The main breaker of a wall battery hangs under the steel roof of the box, with its lever sticking out through an opening. It clips on a short DIN rail below it. We want one bracket design, used on both sides of the breaker, to hang the rail from the roof and stop the breaker from sliding along it.

Datum: the breaker's middle plane and the roof's underside.

- The breaker is 27 mm wide.
- The roof has a countersunk hole for an M3 screw 21.5 to each side.
- The rail's web is 1 mm thick, with its upper face 72.6 below the roof. The rail's side walls rise beside it, 25 apart. It has slots for M4 screws, driven from below, 25 to each side.
- Stay within 39 of the middle plane at the roof, where the box's rim is beyond, and within 33 lower down, where the fuse's plate and its screws are.

The user pushes the lever with 20 N, along the breaker's length and 83 mm above the rail. Indoors, 4,000 a year.

Both screws are driven from outside the bracket, one from above and one from below, so it needs a flat face at each end and a thread in each. That makes a U: a web 72.6 mm high beside the breaker, with both flanges pointing away from it. It is laser cut and folded from 1.2 mm DC01, then zinc plated.

The web stands 13.75 mm from the middle plane, which leaves the breaker 0.25 mm on each side. 

The top flange has a 4.2 mm hole for an M3 clinch nut, 7.75 from the web's face. The lower one has a 5.4 mm hole for M4 at 11.25. Flanges 19 mm long leave metal round both nuts, and end 32.75 from the middle plane.

The bracket is 22 mm wide along the lever's push, which leaves 1.5 to each of the rail's walls. The push gives 20 x 83 = 1,660 N mm, half for each bracket. Over the web's 97 mm³ that is about 9 MPa, so thin sheet is enough.

CAD program (build123d, mm):

```python
"""Breaker cheek. Hangs the rail under the roof and is the breaker's end stop. Origin: the middle of its web, on the face toward the breaker; y points up to the roof, z away from the breaker."""

from build123d import *

THIN = 1.2
CLINCH = {3: (4.2, 6.3, 1.5), 4: (5.4, 7.9, 2), 5: (6.4, 8.7, 2), 6: (8.7, 11, 4)}  # hole, body across, body high
HEIGHT = 720
COAT_GAP = 0.4  # from the box's full height down to the roof's outer face
ROOF_Z = HEIGHT - COAT_GAP - THIN
BREAKER_W = 27
BREAKER_H = 73.5
BREAKER_FOOT = 5.5
BREAKER_Z = HEIGHT + 0.3 - BREAKER_H
BREAKER_SCREW = 21.5  # from the breaker's middle plane
DIN_H = 7.5
DIN_PITCH = 25
DIN_Z = BREAKER_Z + BREAKER_FOOT - DIN_H
CHEEK_W, CHEEK_FLANGE, CHEEK_H, CHEEK_Y = 22, 19, ROOF_Z - DIN_Z - 1, BREAKER_W / 2 + 0.25


def folded(path, t, radius=None):
    """The section of a folded sheet: path is one face, and the metal lies to its left."""
    radius = radius or t
    near = [Vector(p) for p in path]
    ways = [(b - a).normalized() for a, b in zip(near, near[1:])]
    lefts = [Vector(-w.Y, w.X) for w in (ways[0], *ways, ways[-1])]
    far = [p + (a + b) * (t / (1 + a.dot(b))) for p, a, b in zip(near, lefts, lefts[1:])]
    with BuildSketch() as section:
        Polygon(*near, *reversed(far), align=None)
        for k in range(1, len(near) - 1):
            inner, outer = (far[k], near[k]) if ways[k - 1].cross(ways[k]).Z > 0 else (near[k], far[k])
            fillet(section.vertices().sort_by_distance(inner)[0], radius)
            fillet(section.vertices().sort_by_distance(outer)[0], radius + t)
    return section.sketch


def channel(width, height, t):
    """The section of a U that stands on its web; sizes are outside."""
    return folded([(-width / 2, height), (-width / 2, 0), (width / 2, 0), (width / 2, height)], t)


def front(x, y, z, turn=0):
    """A place whose z points along -y and, unturned, whose y points along z."""
    return Location((x, y, z), (90, 0, turn))


def rear(x, y, z):
    return Location((x, y, z), (-90, 0, 0))


with BuildPart() as cheek:
    extrude(Plane.YZ * channel(CHEEK_H, CHEEK_FLANGE, THIN), CHEEK_W / 2, both=True)
    fillet(cheek.edges().filter_by(Axis.Y).group_by(Axis.Z)[-1], 2)
    with Locations(rear(0, CHEEK_H / 2, BREAKER_SCREW - CHEEK_Y)):
        Hole(CLINCH[3][0] / 2, THIN)
    with Locations(front(0, -CHEEK_H / 2, DIN_PITCH - CHEEK_Y)):
        Hole(CLINCH[4][0] / 2, THIN)

result = cheek.part
```
